Our welding robot has a standard tool flange, ISO 9409-1-40-4-M6: four M6 threads on a 40 mm circle, a 25 H7 recess, and a 6 H7 pin hole on the same circle, midway between two threads. The flange is 8 mm thick.

On it we mount a bought shock sensor for the torch. That is a 64 mm cylinder with a flat back and four through holes for M4 screws on a 54 circle, put in from the torch side. The sensor may sit at any angle. Design what goes between the two. Datum is the flange's face.

The piece must come back to the same place on the flange whenever it is refitted. Loads reach 43 N m of bending and 23 N m of twist. All of it counts against a 6 kg payload. Build rate is 300 a year.

Two screw patterns, 40 and 54 mm, have to meet in one flat piece. A turned disc of 6061-T6 does it at about 0.13 kg, drilled afterwards.

It is 64 mm across, like the sensor, and 16 mm thick. The M6 screws go in first, their heads sunk 7.5 mm so that the sensor lies flat over them. That leaves 8.5 mm under the heads, and a 16 mm screw then enters the flange by 7.5 mm without coming through.

The M4 threads are 10 mm deep and turned to 15°, which keeps them clear of the M6 heads. Bending pulls the worst M4 with 4 × 43 / (4 × 0.054) = 0.8 kN.

A spigot of 25 mm, 3 high, centres the disc in the flange's recess. A diamond pin, 6 m6 where it is pressed 8 mm deep into the disc and 5.96 mm where it stands out by 6 mm, enters the flange's pin hole and sets the angle. Its two lands face along the 40 mm circle, so that it slips in and leaves the centring to the spigot. So the disc returns to its place. The sensor is held by its screws alone, and it must come off before the M6 heads can be reached, so the torch's position must be checked after a sensor change and each time the disc is refitted.

The model, in build123d:

```python
"""Sensor disc. z = 0 is the sensor's side; the flange's face, the brief's datum, lies at z = 16, and the spigot stands above it."""

import math
from collections import namedtuple
from build123d import *

def level(z, x=0, y=0, way=1):
    """A face that looks up (1) or down (-1)."""
    return Plane((x, y, z), x_dir=(way, 0, 0), z_dir=(0, 0, way))


def polar(radius, angle):
    return radius * math.cos(math.radians(angle)), radius * math.sin(math.radians(angle))


def ring(circle, count, start=None):
    return [polar(circle / 2, (90 + 180 / count if start is None else start) + k * 360 / count) for k in range(count)]


Holes = namedtuple("Holes", "face points d depth kind head", defaults=("drill", None))  # kind: drill, tap or ream; head: a counterbore's (d, depth)
PITCH = {3: 0.5, 4: 0.7, 5: 0.8, 6: 1, 8: 1.25, 10: 1.5, 12: 1.75, 16: 1.5, 36: 1.5}
CLEAR = {3: 3.4, 4: 4.5, 5: 5.5, 6: 6.6, 8: 9, 10: 11, 12: 13.5}
LEAD_IN = 0.5
PLAY = 0.04  # off each pilot's diameter
DOWEL_PRESS = 0.03  # a dowel's fixed end sits in a blind hole from an undersize reamer
DOWEL = 6
DOWEL_DEEP = 8
NOTCH, NOTCH_LONG = 4, 5  # width and depth of a gauge notch; this disc has none
TOOL_THICK = 8
TOOL_RECESS = 25
TOOL_CIRCLE = 40
TOOL_THREADS = Holes(level(0, way=-1), ring(TOOL_CIRCLE, 4), 6, TOOL_THICK, "tap")
TOOL_DOWEL = Holes(level(0, way=-1), [(0, TOOL_CIRCLE / 2)], DOWEL, TOOL_THICK, "ream")
SENSOR = 64
DISC_THICK = 16
DISC_HOLES = Holes(level(0, way=-1), TOOL_THREADS.points, CLEAR[6], DISC_THICK, head=(11, 7.5))
DISC_THREADS = Holes(level(0, way=-1), ring(54, 4, 15), 4, 10, "tap")
DISC_DOWEL = Holes(level(DISC_THICK), TOOL_DOWEL.points, DOWEL - DOWEL_PRESS, DOWEL_DEEP, "ream")
CUT = Mode.SUBTRACT


def outline(points):
    """A sketch through corners (x, y) or (x, y, radius)."""
    if sum(a[0] * b[1] - b[0] * a[1] for a, b in zip(points, [*points[1:], points[0]])) < 0:
        points = points[::-1]
    with BuildSketch(mode=Mode.PRIVATE) as sketch:
        Polygon(*[p[:2] for p in points], align=None)
        for x, y, radius in (p for p in points if len(p) > 2 and p[2]):
            fillet(sketch.vertices().sort_by_distance((x, y, 0))[0], radius)
    return sketch.sketch


def turned(points, face=Plane.XY, mode=Mode.ADD):
    """Revolves corners (radius, height over the face) about the face's normal."""
    return revolve(face * (Plane.XZ * outline(points)), Axis(face.origin, face.z_dir), mode=mode)


def spots(holes, lift=0):
    return [holes.face.location * Pos(x, y, lift) for x, y in holes.points]


def drill_depth(holes):
    return holes.depth + (2.5 * PITCH[holes.d] if holes.kind == "tap" else 0.6)


def drill(*patterns):
    """Cuts hole patterns; the drill runs on below a thread or a reamed length."""
    cutters = []
    for holes in patterns:
        r = holes.d / 2
        wall = [(holes.head[0] / 2, 0), (holes.head[0] / 2, -holes.head[1]), (r, -holes.head[1])] if holes.head else [(r, 0)]
        wall.append((r, -holes.depth))
        if holes.kind == "tap":
            core = r - PITCH[holes.d] / 2
            wall += [(core, -holes.depth), (core, -drill_depth(holes))]
        if holes.kind == "ream":
            wall += [(r - 0.1, -holes.depth), (r - 0.1, -drill_depth(holes))]
        one = turned([(0, 0), *wall, (0, wall[-1][1])], mode=Mode.PRIVATE)
        cutters += [place * one for place in spots(holes)]
    add(cutters, mode=CUT)


def notch(*places):
    for place in places:
        with BuildSketch(place, mode=Mode.PRIVATE) as slot:
            with Locations((NOTCH, 0)):
                SlotCenterToCenter(2 * NOTCH, NOTCH)
        extrude(slot.sketch, -NOTCH_LONG, mode=CUT)


def eased(points, *corners, by=LEAD_IN):
    """The same outline with the numbered corners chamfered."""
    out = []
    for k, p in enumerate(points):
        near = (points[k - 1], points[(k + 1) % len(points)]) if k in corners else ()
        out += [tuple(a + (b - a) * by / math.dist(p, q) for a, b in zip(p, q)) for q in near] or [p]
    return out


DISC_SECTION = eased([(0, 0), (SENSOR / 2, 0), (SENSOR / 2, DISC_THICK), ((TOOL_RECESS - PLAY) / 2, DISC_THICK), ((TOOL_RECESS - PLAY) / 2, DISC_THICK + 3), (0, DISC_THICK + 3)], 1, 2, 4)


def round_piece(half_section, *patterns, notches=()):
    with BuildPart() as piece:
        turned(half_section)
        if patterns:
            drill(*patterns)
        notch(*notches)
    return piece.part


result = round_piece(DISC_SECTION, DISC_HOLES, DISC_THREADS, DISC_DOWEL)
```
